- Closes the rear of a bench instrument's base and carries its sockets. 60 a year.
- x from the middle, z from the bench, in mm.
- It stands between side walls at x = ±373.5, from z = 12 to the deck at z = 139. An M4 screw through each wall, at z = 79, meets it 13 inward from its outer face.
- M4 threads lie behind it at x = −305, 0, 305, z = 22, and at x = ±211, z = 133.
- Two 12 mm power sockets: x = −25 and 15, z = 70. Above each, at z = 104, a snap-in switch with a 19 × 12.7 body.
- USB socket: x = −68, z = 70, M3 screws 15 to each side.
- Two M16 cable glands: x = 256 and 282, z = 104.
- Warm air from two 80 mm fans, about 105 W, leaves between x = 50 and 235.
- Plugs are pulled with up to 50 N.

Almost everything here is a hole in a flat sheet, so I laser cut it and fold only the two ends. 1.5 mm steel is stiff enough for plugs pulled by hand, and powder coating keeps buffer off it.

The panel is 746.6 mm wide, 0.2 mm short of each side wall, so it slips in after coating. Its ends fold forward 25 mm along the walls. They stiffen the edges and hold clinch nuts, in 5.4 mm holes, for the screws through the walls.

The five M4 holes in the face are 5 mm wide, because their threads sit in separate parts. The switch windows are 19.2 × 12.9 mm.

For the air I cut two rows of seventeen slots, 38 × 4 mm at 10 mm pitch. They open about 5,000 mm² and leave 6 mm of steel between them. A finger doesn't pass. The airflow is still to be tested.

The model, in build123d:

```python
"""Rear panel."""

from math import radians, tan
from build123d import *

UP = (0, 0, 1)
DOWN = (0, 0, -1)
REAR = (0, 1, 0)
STAND, HANG = (Align.CENTER, Align.CENTER, Align.MIN), (Align.CENTER, Align.CENTER, Align.MAX)
SIDES = (-1, 1)
CLEAR = {2: 2.4, 2.5: 2.9, 3: 3.4, 4: 4.5, 5: 5.5}
CLINCH_HOLE = 5.4
DRILL_POINT = 140
LENGTH = 750
DEPTH = 352
SHEET, BEND_R = 1.5, 1.5
FOOT_H, SKIRT_H = 12, 127
LOW_SCREWS, LOW_Z, HIGH_Z = (-305, 0, 305), 22, 133
REAR_SCREW_Y = 339
REAR_SCREW_Z = 79
REAR_HIGH_X = 211
PANEL_FLANGE, PANEL_PLAY = 25, 0.2
GLANDS, GLAND_Z = (256, 282), 104
INLETS, USB_X, INLET_Z, USB_SCREWS = (-25, 15), -68, 70, 30  # 24 V, 12 V
ROCKER_Z, ROCKER_WINDOW = 104, (19.2, 12.9)  # a power switch over each inlet
VENT_X, VENT_Z, VENT_PITCH, VENT_SLOT, VENTS = 140, (52, 100), 10, (38, 4), 17


def at(point, out=UP):
    """The place of a hole or screw in a face that looks along out."""
    return Plane(point, z_dir=out).location


def holes(points, out, d, depth, point=False, sink=None):
    """Holes from a face; point: a blind hole ends in the drill's cone; sink: the diameter of a 90 degree mouth."""
    with Locations(*[at(p, out) for p in points]):
        Cylinder(d / 2, depth, align=HANG, mode=Mode.SUBTRACT)
        if point:
            with Locations(at((0, 0, -depth), DOWN)):
                Cone(d / 2, 0, d / 2 / tan(radians(DRILL_POINT / 2)), align=STAND, mode=Mode.SUBTRACT)
        if sink:
            Cone(d / 2, sink / 2, (sink - d) / 2, align=HANG, mode=Mode.SUBTRACT)


def outline(points, radii=None):
    """A closed outline for a sketch; radii: the radius at each corner that is rounded, by its number."""
    with BuildSketch(mode=Mode.PRIVATE) as shape:
        Polygon(*points, align=None)
        for k, radius in (radii or {}).items():
            fillet(shape.vertices().sort_by_distance((*points[k], 0))[0], radius)
    face = shape.sketch.face()
    return face if face.normal_at().Z > 0 else -face


def channel(x, y, thickness, radius):
    """The section of a sheet folded to a U: its web lies at y[0], its legs end at y[1]; radius is the inner one."""
    way = 1 if y[1] > y[0] else -1
    with BuildSketch(mode=Mode.PRIVATE) as shape:
        for inset, mode in ((0, Mode.ADD), (thickness, Mode.SUBTRACT)):
            a, b, web = x[0] + inset, x[1] - inset, y[0] + way * inset
            add(outline([(a, web), (b, web), (b, y[1]), (a, y[1])], dict.fromkeys((0, 1), radius + thickness - inset)), mode=mode)
    return shape.sketch


half = LENGTH / 2 - SHEET - PANEL_PLAY
with BuildPart() as panel:
    with BuildSketch(Plane.XY.offset(FOOT_H)):
        add(channel((-half, half), (0, -PANEL_FLANGE), SHEET, BEND_R))
    extrude(amount=SKIRT_H)
    with BuildSketch(Plane.XZ):
        with Locations(*[(VENT_X, z) for z in VENT_Z]), GridLocations(VENT_PITCH, 0, VENTS, 1):
            SlotOverall(*VENT_SLOT, rotation=90)
        with Locations((USB_X, INLET_Z)):
            RectangleRounded(13, 12, 1)
        with Locations(*[(x, ROCKER_Z) for x in INLETS]):
            RectangleRounded(*ROCKER_WINDOW, 0.3)
    extrude(amount=SHEET, mode=Mode.SUBTRACT)
    holes([(x, 0, LOW_Z) for x in LOW_SCREWS] + [(s * REAR_HIGH_X, 0, HIGH_Z) for s in SIDES], REAR, CLEAR[4] + 0.5, SHEET)
    holes([(x, 0, GLAND_Z) for x in GLANDS], REAR, 16.2, SHEET)
    holes([(x, 0, INLET_Z) for x in INLETS], REAR, 12.2, SHEET)
    holes([(USB_X + s * USB_SCREWS / 2, 0, INLET_Z) for s in SIDES], REAR, CLEAR[3], SHEET)
    for s in SIDES:
        holes([(s * half, REAR_SCREW_Y - DEPTH, REAR_SCREW_Z)], (s, 0, 0), CLINCH_HOLE, SHEET)

result = panel.part
```
